- Job: hold the two side plates of a robot's lift cradle parallel near their rear end.
- The plates are 12 mm steel, with their inner faces 210 apart.
- Each plate has two countersunk holes for M8 × 30 screws, one 20 above and one 20 below the bar's centre line.
- A frame that rises and falls comes down to 50 above that centre line.
- Worst load: the turntable's peak torque of 380 N m pushes one plate ahead and the other back, with 1.4 kN each.
- Indoors, dry. One per robot, 1,000 a year.

A plain rectangular bar does this. It is sawn from 20 × 60 stock in 6061-T6, milled to 210 and tapped at both ends. The length sets the plates' spacing at this end.

The 60 mm height spans the two screws, 40 apart, and leaves 10 mm of metal beyond each centre. It also stays 20 below the moving frame.

The 20 mm thickness is checked as if the bar alone resisted the racking: 1,400 N × 105 mm = 147 N m at each end, over a section modulus of 60 × 20² / 6 = 4,000 mm³. That gives 37 MPa, far below the alloy's yield.

The screws reach 18 mm past the plate. The threads are 22 deep, so the screws clamp before they bottom, and 18 mm is over two diameters of engagement in aluminium.

The part in OpenSCAD (millimetres):

```openscad
// Tie bar, drawn on end: z runs from plate to plate, y is up in the robot, and the origin is the bar's middle.

$fn = 96;

SIDES = [-1, 1];
SIDE_Y = 105;
BAR_SECTION = [20, 60];
BAR_SCREWS = 40;
BAR_THREAD = 22;

SCREW = 8;
PITCH = 1.25;  // ISO 261 coarse thread
TAP_DRILL = 6.8;

eps = 0.01;

// Blind thread down from z = 0, with three pitches of drilled hole beyond.
module tapped(depth) {
    translate([0, 0, -depth])
        cylinder(d = SCREW, h = depth + eps);
    translate([0, 0, -depth - 3 * PITCH])
        cylinder(d = TAP_DRILL, h = depth + 3 * PITCH + eps);
}

difference() {
    cube([BAR_SECTION[0], BAR_SECTION[1], 2 * SIDE_Y], center = true);

    for (side = SIDES, y = [-BAR_SCREWS / 2, BAR_SCREWS / 2])
        translate([0, y, side * SIDE_Y])
            rotate([side > 0 ? 0 : 180, 0, 0])
                tapped(BAR_THREAD);
}
```
